- Joins a robot's forearm tube to the first wrist housing. Four wires pass through, with fitted plugs that go through a 10 mm window.
- Datum: the housing's seam face. It has a 55 mm centring bore, 6.5 mm deep.
- Eight M3 hexagon screws stand in the housing on a 65 mm circle, every 36° except at 0° and 180°. They are started first. Heads are 5.5 mm across flats on 6 mm washers, 2.5 mm high in all, and a spanner reaches them from the side.
- A 3 mm guide pin stands 2 mm proud at 180° on the same circle.
- A closing band, 71.8 mm inside and 4.1 mm high, starts 2 mm from the datum.
- The tube's end lies 8.2 mm from the datum: 75 mm outside, bored 70 mm for 23 mm, with a 4 mm radial hole 6 mm in, at 180°.
- Bending: 75 Nm at worst.

The screws are already in the housing, so this flange has to pass over their heads. Its 2 mm lip has eight keyholes: 6.8 mm round ends let the washers through, and a 12° twist brings 3.4 mm slots under them until the guide pin seats.

Behind the lip a groove 4.2 mm wide gives the spanner room over the 2.5 mm heads, and later takes the closing band. The groove leaves a neck 50 mm outside and 42 mm inside, which the plugs pass easily. At 75 Nm the neck sees 75,000 × 25 / 154,000 = 12 MPa. The most loaded screw sees about 620 N, well under its preload of some 1,700 N.

The tube end is a 69.86 mm spigot, 22 mm long, bonded and cross-pinned. Everything but the keyholes, the guide pin's slot and the pin hole is round, so the part is turned from heavy 6061 tube, then milled and anodised.

The model, in build123d:

```python
"""Forearm flange."""

from functools import cache
from build123d import *

SPIGOT_H = 6
SPIGOT_PLAY = 0.06
GUIDE_SLOT = 3.2
PILOT_H = 3.2
SLIP = 0.02
WIDE_BOND = 0.07
STANDOFF_H = 6
BOARD_T = 1.6
COVER_T = 1.52
POST_H = 14
CAP_POST_H = 6
BRAKE_T = 1.21
BRAKE_OVERLAP = 1.5
LINING_T = 1
BRAKE_WASHER_T = 0.91
DISC_HUB_H = 3.8
VH_H = 16.5
VH_ROW_R = 28.4
VH_ROW_ANGLE = 30
VH_SPACING = 8.9
BUS_WIRE_D = 0.9
WIRE_GAP = 0.05
CLEARANCE = {2: 2.4, 2.5: 2.9, 3: 3.4, 4: 4.5, 5: 5.5, 6: 6.6}


def around(r, angles, z=0):
    return [Rot(0, 0, a) * Pos(r, 0, z) for a in angles]


def in_row(r, angle, offsets):
    """Places on a tangent, with x along it and y outward."""
    return [Rot(0, 0, angle - 90) * Pos(-offset, r, 0) for offset in offsets]


class Size:
    """The sizes of one joint module, and the levels that follow from them. Names in _r are radii."""

    def __init__(self, **sizes):
        self.__dict__.update(sizes)
        self.mouth = self.lip + self.gap
        self.seam_angles = [a for a in range(0, 360, self.seam_step) if a % 180]
        self.gear_angles = [(k + 0.5) * 360 / self.gear_screws for k in range(self.gear_screws)]
        self.cam_front = self.gear_front + PILOT_H + 0.8
        self.shaft_r, self.bearing_r, self.bearing_w = self.bearing[1] / 2, self.bearing[2] / 2, self.bearing[3]
        self.rotor_seat_r, self.hub_seat_r, self.brake_hub_r = self.shaft_r - 0.5, self.shaft_r - 1.5, self.shaft_r + 3
        self.spring_z = self.gear_back + self.bearing_w
        self.room_r = self.barrel_r - self.rim_wall
        self.disc_z = self.plate_z - 2
        self.disc_hub_z = self.disc_z - DISC_HUB_H
        self.circlip_z = self.disc_hub_z - self.circlip_t
        self.brake_r, self.brake_z = self.catch_r + BRAKE_OVERLAP, self.circlip_z - BRAKE_WASHER_T - LINING_T - BRAKE_T
        self.lining_levels = (self.brake_z - LINING_T, self.brake_z + BRAKE_T)
        self.washer_levels = (self.lining_levels[0] - BRAKE_WASHER_T, self.lining_levels[1] + LINING_T)
        self.saddle_r = round(self.tube_r) + 5
        self.journal_r = self.tube_r - SLIP
        self.harness_w = 2 * (BUS_WIRE_D + self.wire_d) + 3 * WIRE_GAP
        self.board_z = self.plate_z + STANDOFF_H
        self.board_top = self.board_z + BOARD_T
        self.hub_z, self.tube_top = self.board_top + 1.5, self.board_top + 12
        self.cover_z = self.board_top + POST_H
        self.cap_seat = self.cover_z + COVER_T + CAP_POST_H
        self.reader_r = self.magnet_r + 5.8


SMALL = Size(
    name="Small", barrel_r=38, seam_r=37.5, port_z=49, port_x=45.65, lip=2, gap=4.2,
    top=104.5, rim_z=72.5, rim_slope=23, rim_wall=2.5, cap_draft=1.2, cap_round=8, panels=((132, 28, 78), (158, 16, 94)),
    post_r=29, post_angles=(60, 180, 300), plate_screw_angles=(30, 92, -39, -80), brake_plug_angle=164, reader_angle=240,
    screw=3, seam_step=36, seam_screw_l=8, washer=(6, 0.5), hexagon=(5.5, 2),
    circle_r=32.5, twist=12, spigot_r=27.5, window=10,
    gear=14, gear_r=35, ring_r=25, race_r=27, flex_r=17.8, register_r=19, gear_circle_r=32, ring_circle_r=22,
    gear_front=5, cam_back=15.5, gear_face=16, gear_back=30.5, gear_screws=8, gear_screw_l=20, ring_screw_l=16, seal_w=4,
    cam_screw=2, cam_screw_l=8, cam_circle_r=11, collar_r=13.5, collar_t=4, shoulder_r=8.5, shaft_bore_r=4.5,
    bearing=("6802", 15, 24, 5, 17.9), preload=75, wall=3.5, pockets=(),
    stator_r=30, air_r=18, stack=(40.5, 53.5), end_turn=5,
    catch_r=22, brake_arm=(6, 2.2), flats=10.8, clutch_force=40, clutch_free=6.7, shim_r=9,
    circlip_t=1, circlip_r=5.75, circlip_w=1.8, circlip_lug=3.3,  # DIN 471
    disc_r=15, tube_r=7.938 / 2, tube_seat_r=3.75, tube_bore_r=2.85, bush_r=9.525 / 2, bush="5/16 x 3/8",
    plate_z=70, plate_screw_kind="ISO4762", plate_screw=2.5, plate_screw_r=32.6, notch=(24, 9), magnet_r=15.5, cover_r=23, grommet_r=5, pad=(19, 18, 16),
    plug_r=29.3, plug_h=VH_H, plug_pitch=3.96, plug_amps=10, wire_d=1.5, riser=(33, -1.5), saddle_angle=270,
    power_plugs=in_row(VH_ROW_R, VH_ROW_ANGLE, (VH_SPACING / 2, -VH_SPACING / 2)), power_plug="3.96 mm header JST B2P-VH with keyed crimp plug VHR-2N",
    motor_plug=around(29.3, [79])[0] * Rot(0, 0, 90), lead_way=((13, 6),),  # beyond the post, to leave the two power headers their room
    motor_pitch=2.54, motor_plug_w=5.8, motor_plug_h=12, motor_plug_amps=4, lead_d=1.2,
    rated=11, peak=28, torque_constant=0.09, peak_amps=4,
    grams=dict(case=175, ring=135, cam=32, stator=215, rotor=60, inner=2.5, outer=4.5),
)
FORE_BORE_R = 34.5
FORE_COLLAR = 2
PLUG_IN, TUBE_SEAT, SPIGOT_WALL = 22, 0.5, 3.5  # bonded lap of a tube's end
TUBE_PIN_D, TUBE_PIN_L, TUBE_PIN_Z = 4, 6, 6  # a cross pin clocks each lap, so that axes 2, 3 and 4 are parallel


def outline(profile):
    """Corner points of a profile; a third number on a point chamfers that corner."""
    points = []
    for k, (u, v, *edge) in enumerate(profile):
        corner = Vector(u, v)
        sides = [Vector(profile[j % len(profile)][:2]) for j in (k - 1, k + 1)]
        cut = [corner + (side - corner).normalized() * edge[0] for side in sides] if edge else [corner]
        points += [(p.X, p.Y) for p in cut]
    return points


def side_view(profile):
    """A profile of (r, z) or (x, z) points as a face in the XZ plane."""
    return Face(Wire.make_polygon([(u, 0, v) for u, v in outline(profile)]))


def turned(profile):
    with BuildPart() as piece:
        revolve(side_view(profile), Axis.Z)
    return piece.part


def ring(inner_r, outer_r, z0, z1):
    return [(inner_r, z0), (outer_r, z0), (outer_r, z1), (inner_r, z1)]


@cache
def bore(*steps, point=False):
    """A hole from the origin toward -z in steps of (diameter, depth), with or without the drill's point."""
    profile, z = [(0, 0)], 0
    for d, depth in steps:
        profile += [(d / 2, z), (d / 2, z := -depth)]
    return turned(profile + [(0, z - 0.3 * steps[-1][0] * point)])


def drill(hole, places):
    with Locations(*places):
        add(hole, mode=Mode.SUBTRACT)


OUTWARD = Rot(0, 90, 0)  # turns z to +x


def keyhole_d(s):
    return s.washer[0] + 0.8


def cut_keyholes(s):
    """The slotted half of a seam: heads and washers pass the wide ends, and a twist seats the guide pin."""
    with BuildSketch() as slots:
        for angle, width in [(a, CLEARANCE[s.screw]) for a in s.seam_angles] + [(180, GUIDE_SLOT)]:
            SlotArc(Edge.make_circle(s.circle_r, start_angle=angle, end_angle=angle + s.twist), width)
        with Locations(*around(s.circle_r, [a + s.twist for a in s.seam_angles])):
            Circle(keyhole_d(s) / 2)
    extrude(slots.sketch, s.lip, dir=(0, 0, 1), mode=Mode.SUBTRACT)


def cross_pin_place(r, angle, z):
    return Rot(0, 0, angle) * Pos(r, 0, z) * OUTWARD


FORE_FLANGE_PIN = cross_pin_place(FORE_BORE_R + TUBE_SEAT, 180, SMALL.mouth + FORE_COLLAR + TUBE_PIN_Z)


def cut_pin_holes(*places):
    drill(bore((TUBE_PIN_D, TUBE_PIN_L + 3)), [place * Pos(0, 0, 1) for place in places])


def forearm_flange_profile():
    s, plug_r, shoulder = SMALL, FORE_BORE_R + TUBE_SEAT - WIDE_BOND, SMALL.mouth + FORE_COLLAR
    bore_r, neck_r, end = FORE_BORE_R - SPIGOT_WALL + 1, s.ring_r - 4, shoulder + PLUG_IN
    return [(neck_r, -SPIGOT_H, 1), (s.spigot_r - SPIGOT_PLAY, -SPIGOT_H, 0.5), (s.spigot_r - SPIGOT_PLAY, 0), (s.seam_r, 0, 0.2), (s.seam_r, shoulder, 0.2),
            (plug_r, shoulder), (plug_r, end, 0.8), (bore_r, end, 0.5), (bore_r, shoulder + 3), (neck_r, shoulder + 3, 1)]


@cache
def make_forearm_flange():
    with BuildPart() as flange:
        revolve(side_view(forearm_flange_profile()), Axis.Z)
        revolve(side_view(ring(SMALL.ring_r, SMALL.barrel_r, SMALL.lip, SMALL.mouth)), Axis.Z, mode=Mode.SUBTRACT)  # room for the spanner
        cut_keyholes(SMALL)
        cut_pin_holes(FORE_FLANGE_PIN)
    return flange.part


result = make_forearm_flange()
```
